This part seats a stool's tilt mechanism on its gas lift. The lift ends in a 1:20 cone, 28 mm across at its base and 40 mm long, and the joint must hold by wedging only. With the lift's top face as datum, a valve pin and its lever work just above, and the lift's guide collar comes up to 50 mm below it. Two 3 mm steel plates of the mechanism surround the part, centred about 7 and 34 mm below the datum; both lean 5 degrees from square and have 35.5 mm holes. A sitter of 1,200 N may be 200 mm off the axis. 3,000 a year.

Wedging needs a true cone, so the socket is turned from S235, which also welds readily to both plates. It is 38 mm long and ends 2 mm below the lift's top face, out of the way of the valve lever.

The outside is 35 mm. Leaning by 5 degrees through a 3 mm plate, that takes up about 35.4 mm, which just passes the 35.5 mm holes.

The bore is 0.01 mm under the lift's size, so the cone seats fully as it is driven home. The wall is 3.5 mm at its thinnest. If the full 240 N m ran through that section it would see about 97 MPa. Wedging without any friction would add about 60 MPa of hoop stress.

A 0.5 mm chamfer at the mouth leads the cone in. The bore is masked when the welded bracket is powder coated.

CAD program (FreeCAD, mm):

```python
"""Socket. z = 0 is its wide mouth, 40 mm below the lift's top face; z points up."""

import FreeCAD as App
import Part
from FreeCAD import Vector

CYLINDER_D = 28
TAPER = 1 / 20
SOCKET_L = 38
CONE_GRIP = 0.01  # once a sitter has driven the cones home
SOCKET_BORE = CYLINDER_D - CONE_GRIP
CHAMFER = 0.5
SOCKET_D = 35

socket = Part.makeCylinder(SOCKET_D / 2, SOCKET_L)
bore = Part.makeCone(
    SOCKET_BORE / 2,
    (SOCKET_BORE - TAPER * SOCKET_L) / 2,  # for the 28 mm head cone of a DIN 4550 lift
    SOCKET_L,
)
socket = socket.cut(bore)

mouth_edges = [e for e in socket.Edges if e.BoundBox.ZMax < CHAMFER]
socket = socket.makeChamfer(CHAMFER, mouth_edges)

result = socket
Part.show(result)
```
